Please design the upper end of a pallet truck's lift cylinder. It closes the barrel, guides the ram, and hangs the whole cylinder in a steel deck.

Heights are from the barrel's upper end face, up positive. The barrel has a 50 mm bore, a 57.96 mm spigot down to −8, and an M62 × 1.5 thread from −8 to −20. The deck's top is at −7.3; it is 12.7 mm thick, with a 74.6 mm hole and four M8 threads on a 92 mm circle. The cylinder drops in from above.

The ram is 34.9 mm across. It runs in a bush 35 × 39 × 30 and a wiper 35 × 43 × 5. Oil acts only below the piston; the space above it must breathe. The piston stops against this part. When lowered, the lifting bridge comes down to +43.

Oil pressure pushes the cylinder down on the deck with up to 18.7 kN. 300 a year.

All the working surfaces are round and share one axis, so the head is turned from a slug of S355.

A 110 mm flange, 13 mm thick, rests on the deck. The 18.7 kN shears it over π × 74 × 13 = 3,020 mm², about 6 MPa. The four 9 mm holes take the bolts that keep it there, and a face spanner when the head is screwed on the barrel. Below the flange a 74 mm skirt passes through the deck and ends flush with its underside. It has a 58 mm bore for the barrel's spigot, a relief and the M62 × 1.5 thread.

A 56 mm neck rises to +41, under the lowered bridge. It holds the bush from 0 to 30 and the wiper from 33 to 38. Elsewhere its bore is 36 mm, so the ram never touches steel. No seal is needed, since there is no oil above the piston. Instead a 2 mm hole rises from the roof of the bore and leaves sideways through the neck, above the flange.

The model, in build123d:

```python
"""Cylinder head. The roof of the bore is z = 0. The ram runs in a bush, and clears the steel. A face spanner takes the bolt holes."""

import math
from build123d import *

T13 = 12.7
LEAD_IN = 0.5  # chamfer at the mouth of a seat
DECK_Z = 415
DECK_TOP = DECK_Z + T13


def polar(centre, radius, degrees):
    return centre[0] + radius * math.cos(math.radians(degrees)), centre[1] + radius * math.sin(math.radians(degrees))


def ring_of(count, radius, first=0, centre=(0, 0)):
    return [polar(centre, radius, first + 360 * k / count) for k in range(count)]


BARREL_L = 150
CAP_D = 74
BARREL_Z = 285
SPIGOT, BARREL_THREAD, GLAND, GLAND_TOP, WIPER_Z, NECK_D = 58, 62, (35, 39, 30), 41, 33, 56
CYLINDER_BOLTS = ring_of(4, 46, 45)
X, Y, Z = Vector(1, 0, 0), Vector(0, 1, 0), Vector(0, 0, 1)
FROM_BASE = (Align.CENTER, Align.CENTER, Align.MIN)
CUT = Mode.SUBTRACT


def facing(point, way, across=None):
    """A place whose z points that way."""
    return Plane(tuple(point), x_dir=across or (Y if abs(Vector(way).X) > 0.9 else X), z_dir=way).location


def outline(plane, corners):
    """A polygon; a corner's third number is its radius."""
    with BuildSketch(plane) as sketch:
        Polygon(*[c[:2] for c in corners], align=None)
        for corner in corners:
            if len(corner) > 2 and corner[2]:
                fillet(sketch.vertices().sort_by_distance((*corner[:2], 0))[0], corner[2])
    with BuildSketch(plane) as upright:
        add(sketch.sketch_local)
    return upright.sketch


def section(*corners):
    """The half section of a turned piece: (diameter, z) round its outline; a third number chamfers that corner."""
    spots, points = [Vector(c[0] / 2, c[1]) for c in corners], []
    for k, corner in enumerate(corners):
        ends = (spots[k - 1], spots[(k + 1) % len(spots)])
        points += [spots[k] + (end - spots[k]).normalized() * corner[2] for end in ends] if len(corner) > 2 else [spots[k]]
    return outline(Plane.XZ, [(p.X, p.Y) for p in points])


def pegs(d, points, way, length, mode=Mode.ADD):
    with Locations(*[facing(p, way) for p in points]):
        Cylinder(d / 2, length, align=FROM_BASE, mode=mode)


def drill(d, points, way, depth):
    pegs(d, points, way, depth, CUT)


def through(d, plane, spots, reach=2000):
    """Holes right through, square to a plane."""
    drill(d, [plane.from_local_coords((u, v, -reach)) for u, v in spots], plane.z_dir, 2 * reach)


HEAD_FLANGE, BREATHER = DECK_TOP - BARREL_Z - BARREL_L, (22.5, 13)

d, relief, (_, seat, long), clear, (x, z) = BARREL_THREAD, BARREL_THREAD + 0.4, GLAND, 36, BREATHER
with BuildPart() as head:
    revolve(section((d, -20), (CAP_D, -20, 1), (CAP_D, HEAD_FLANGE), (110, HEAD_FLANGE, 0.5), (110, HEAD_FLANGE + 13, 0.5), (NECK_D, HEAD_FLANGE + 13), (NECK_D, GLAND_TOP, 1), (clear, GLAND_TOP, 0.5),
                    (clear, WIPER_Z + 5), (43, WIPER_Z + 5), (43, WIPER_Z), (clear, WIPER_Z), (clear, long), (seat, long), (seat, 0, LEAD_IN), (SPIGOT, 0), (SPIGOT, -7.5), (relief, -7.5), (relief, -10.5), (d, -10.5)), Axis.Z)
    through(9, Plane.XY, CYLINDER_BOLTS)
    drill(2, [(x, 0, 0)], Z, z + 2)  # breather, with the cross hole
    drill(2, [(x - 1, 0, z)], X, NECK_D)

result = head.part
```
